A small measuring wheel is held on a bicycle's tire by an arm that lifts up to 55° from its lower stop, and this spring must turn the arm down with at least 15 N mm at the stop and at most 50 N mm at full lift. With the arm at its stop and angles counted from the arm's line upward, the spring surrounds a 10 mm arbor on the pivot, in a gap of 4.2 mm between a fixed plate and the arm; it can push against a fixed 3 mm pin at radius 13 mm, 100°, and a 3 mm peg on the arm, 9 mm along it and 7.9 mm below the pivot. It works in spray and road salt, and 300 a year are needed.

A torsion spring wound round the pivot fits the narrow gap. With 0.8 mm wire and 3.3 turns at a pitch of 0.9 mm it is 3.8 mm wide, which leaves 0.2 mm on each side.

At a mean radius of 6 mm the rate is about 0.48 N mm per degree. Fitted with 36° of preload it gives 17 N mm at the stop, and after 55° more, 44 N mm. The program draws it as fitted, with the arm at its stop. It must be wound with 36° less turn, so 3.23 turns at a mean radius of 6.2 mm; wound as drawn, it would give nothing at the stop. The wire is then bent with 44 / 0.05 = 880 MPa, under half the strength of spring-hard 301, which also resists the spray, though road salt may pit it in time.

Lifting the arm winds the coil tighter, to a mean radius of about 5.7 mm, so it still clears the arbor. One leg, 14 mm long, lies against the fixed pin and reaches almost 4 mm past it. The other runs straight out over the arm's peg and ends 2.5 mm beyond its centre. Both leave the coil at a tangent, so no tight bend is needed.

CAD program (build123d, mm):

```python
"""Right arm spring as fitted, with the arm at its stop; free, it has 36 degrees less turn: 3.23 turns at a mean radius of 6.2.

x runs along the pivot, with the fixed plate's face at x = 33; y runs along the arm, z upward from it.
"""

import functools
import math
from build123d import *

def polar(centre, radius, angle):
    """The point at that radius and angle from a centre, in the centre's plane."""
    return centre[0] + radius * math.cos(math.radians(angle)), centre[1] + radius * math.sin(math.radians(angle))


ARM_STOP_R, ARM_STOP_WAY, ARM_STOP_D = 13, 100, 3
COIL_R = 6
COIL_WIRE = 0.8
COIL_PITCH = 0.9
COIL_X = 33.6
PEG_AT = 9
COIL_FROM = ARM_STOP_WAY + math.degrees(math.acos((COIL_R + COIL_WIRE / 2 + ARM_STOP_D / 2) / ARM_STOP_R))  # the fixed leg lies on the stop pin
COIL_ANGLE, COIL_LEGS = 3 * 360 + 270 - COIL_FROM, (14, PEG_AT + 2.5)
COIL_END_X = COIL_X + COIL_PITCH * COIL_ANGLE / 360
COIL_START = (COIL_X, *polar((0, 0), COIL_R, COIL_FROM))
COIL_TIPS = [(COIL_X, *polar(COIL_START[1:], COIL_LEGS[0], COIL_FROM - 90)), (COIL_END_X, COIL_LEGS[1], -COIL_R)]


@functools.cache
def make_right_arm_spring():
    with BuildPart() as spring:
        turns = Plane((COIL_X, 0, 0), x_dir=(0, *COIL_START[1:]), z_dir=(1, 0, 0)) * Edge.make_helix(COIL_PITCH, COIL_END_X - COIL_X, COIL_R)
        with BuildLine() as path:
            leg = Line(COIL_TIPS[0], turns @ 0)
            add(turns)
            Line(turns @ 1, COIL_TIPS[1])
        with BuildSketch(Plane(COIL_TIPS[0], z_dir=leg % 0)):
            Circle(COIL_WIRE / 2)
        sweep(path=path.wire())
    return spring.part


result = make_right_arm_spring()
```
